An encoder rides on the end of a lifting drive's top shaft. Something must stop its body from turning with the shaft.

Datum: the shaft's axis, in the plane of the encoder's mounting face.

- The encoder has a 1 mm sheet tether in that plane, with an upright slot 6.5 mm wide, 45 mm in front of the axis. An M5 screw clamps it.
- The mast's steel head plate lies 68.5 mm below the axis.
- The shaft can be raised by up to 20 mm to tension the chains; the slot allows for that.
- A bearing block begins 8 mm behind the mounting plane.
- The encoder's drag is below 0.1 N m.
- Closed mast, some oil and vapour.
- One per machine, 40 machines a year.

0.1 N m at 45 mm is only 2.2 N, so space and stiffness settle this part, not strength. A plain upright strip is enough: S235, 5 mm thick, cut by laser and welded to the head plate.

With 5 mm it fills part of the 8 mm gap and stays 3 mm clear of the bearing block. Its face lies in the mounting plane, so the tether rests flat on it without being bent.

It is 24 mm wide and centred 45 mm in front of the axis. One tapped M5 hole lies level with the shaft, and 12 mm of plate stand above its centre. The slot is in the tether, so the post needs no adjustment of its own: the fitter loosens the screw, tensions the chains and clamps it again.

CAD program (CadQuery, mm):

```python
"""Tether post. Keeps the encoder's body from turning.

The origin lies on the top shaft's axis, 5 mm behind the encoder's mounting plane, which is z = 5 here. x points to the front, y up, z toward the encoder.
"""

import cadquery as cq

UPRIGHT_L = 2700
HEAD_PLATE_T, PAD_T = 20, 15
TRAY_T = 1.5
CHAIN_PITCH = 12.7
CHAIN_LINKS = 448
SPROCKET_TEETH = 25
CHAIN_SPAN = (CHAIN_LINKS - SPROCKET_TEETH) / 2 * CHAIN_PITCH
REDUCER_H = 86
DRIVE_H = PAD_T + TRAY_T + REDUCER_H
CROWN = UPRIGHT_L + HEAD_PLATE_T
TOP_H = DRIVE_H + CHAIN_SPAN
TETHER_R = 45
TETHER_POST_T = 5


post = (
    cq.Workplane("XY", origin=(TETHER_R, CROWN - TOP_H, 0))
    .box(24, 12 - (CROWN - TOP_H), TETHER_POST_T, centered=(True, False, False))
    .edges("|Z and >Y")
    .fillet(4)
    .faces(">Z")
    .workplane(origin=(TETHER_R, 0, 0))
    .hole(5)
)

result = post
```
